An inductive sensor must look through a cylinder wall at a moving steel piston, and this part fixes it at the right depth without any setting by the fitter. The sensor has a nose of 3 x 15 mm and, above it, a 4 mm barrel 12 mm long that ends in an 8 mm plug; measured from the cylinder's axis, the mounting floor is at 51.5 mm, the bore's wall at 37 mm (37.4 mm in the reliefs where the sensors come through) and the piston's surface at 36.93 mm, and the sensor is sure to switch up to 0.8 mm. Air at 6.9 bar pushes on the nose from below, an O-ring round it lies in a pocket of the floor, the notch is 35 mm wide with 5 mm radii at its floor, the two sensors stand 19.5 mm apart along the axis, the rear one 5.25 mm from the body's rear face, and 600 are needed a year.

Depth comes from a hard stop. The barrel's shoulder stands on a 0.8 mm floor in the holder, which puts the sensor's face at 51.5 + 0.8 - 15 = 37.3 mm: 0.1 mm out of the relief's wall, but still 0.3 mm clear of the 37 mm bore, and 0.38 mm from the piston. The same floor closes the O-ring's pocket.

The air lifts the sensor with only 0.69 x 7.1 = 5 N, so a light clamp is enough. An upright slot and a level saw cut free a jaw beside the 4 mm hole, and an M3 screw across the slot closes it on the barrel. The slot is made from above with a 2 mm end mill, 6 mm deep, and ends in the hole. A 16 mm saw taken as deep leaves 8 - 6 = 2 mm between its axis and the holder's top, so a usual arbor strikes the holder. A 32 mm saw has room for its arbor, but to free the jaw as far as the hole, its longer arc also cuts away about half of the wall behind, which is the jaw's hinge.

The holder is milled from 6061 and anodised. At 9 mm high it ends below the plug. A 3 mm foot at one side takes a second M3 screw, down into the notch's floor, with its head clear of the plug.

The part in build123d (millimetres):

```python
"""Sensor holder.

The origin lies on the sensor's axis at the notch's floor, 51.5 mm from the cylinder's axis; z points away from the cylinder, y along it to the body's rear face.
"""

from math import radians, tan
from build123d import *

PITCH = {2.5: 0.45, 3: 0.5, 4: 0.7, 5: 0.8, 6: 1.0, 8: 1.25, 10: 1.5}
CLEARANCE = {3: 3.4, 4: 4.5, 6: 6.6}
POINT = 0.5 / tan(radians(59))  # a drill's point, for each mm of its diameter
RUN_OUT = 2  # pitches drilled past a thread
LEAD_IN = 0.3
SENSOR_D = 4
SENSOR_HOLE = 3.1
HOLDER_LEFT, HOLDER_RIGHT, HOLDER_FRONT, HOLDER_BACK, HOLDER_H, HOLDER_FLOOR = -9.5, 12.4, -7, 4, 9, 0.8
FOOT_H, JAW_X, SLIT_W, WING_BACK, WING_R = 3, 4.5, 0.7, -1, 2
SLOT_W = 2  # the upright slit is cut with an end mill and ends in the sensor's hole
CLAMP_Y = -4.3
CLAMP_Z = 6.3
CLAMP_HOLE = 3.2
CLAMP_THREAD_DEPTH = 11.5
FOOT_SCREW = (9.3, -0.5)
DOWN = (Align.CENTER, Align.CENTER, Align.MAX)


def lead_in(d, size=LEAD_IN):
    Cone(d / 2 - size, d / 2 + size, 2 * size, align=DOWN, mode=Mode.SUBTRACT)


def flat_hole(d, depth):
    Cylinder(d / 2, depth, align=DOWN, mode=Mode.SUBTRACT)


def drilled_hole(d, depth):
    flat_hole(d, depth)
    with Locations((0, 0, -depth)):
        Cone(0, d / 2, POINT * d, align=DOWN, mode=Mode.SUBTRACT)


def tap_drill(d):
    return round(d - PITCH[d], 2 if d < 3 else 1)


def tapped_hole(d, depth):
    drilled_hole(tap_drill(d), depth + RUN_OUT * PITCH[d])
    flat_hole(d, depth)


with BuildPart() as holder:
    with BuildSketch() as plan:
        with BuildLine():
            Polyline((HOLDER_LEFT, HOLDER_FRONT), (HOLDER_RIGHT, HOLDER_FRONT), (HOLDER_RIGHT, HOLDER_BACK), (-JAW_X, HOLDER_BACK), (-JAW_X, WING_BACK), (HOLDER_LEFT, WING_BACK), close=True)
        make_face()
        fillet(plan.vertices().filter_by_position(Axis.Y, WING_BACK, HOLDER_BACK), WING_R)
    extrude(amount=HOLDER_H)
    with Locations((JAW_X, 0, FOOT_H)):
        Box(HOLDER_RIGHT, -4 * HOLDER_FRONT, HOLDER_H, align=(Align.MIN, Align.CENTER, Align.MIN), mode=Mode.SUBTRACT)
    with Locations((-SLIT_W / 2, 0, FOOT_H)):  # two slits free the jaw
        Box(HOLDER_RIGHT, -4 * HOLDER_FRONT, SLIT_W, align=(Align.MIN, Align.CENTER, Align.MIN), mode=Mode.SUBTRACT)
    with Locations((0, 0, FOOT_H)):
        Box(SLOT_W, -2 * HOLDER_FRONT, HOLDER_H, align=(Align.CENTER, Align.MAX, Align.MIN), mode=Mode.SUBTRACT)
    with Locations((0, 0, HOLDER_H)):
        CounterBoreHole(SENSOR_HOLE / 2, SENSOR_D / 2, HOLDER_H - HOLDER_FLOOR)
        lead_in(SENSOR_D)
    with Locations(FOOT_SCREW):
        Hole(CLEARANCE[3] / 2)
    with Locations(Pos(JAW_X, CLAMP_Y, CLAMP_Z) * Rot(0, 90, 0)):
        flat_hole(CLAMP_HOLE, JAW_X)
        tapped_hole(3, CLAMP_THREAD_DEPTH)

result = holder.part
```
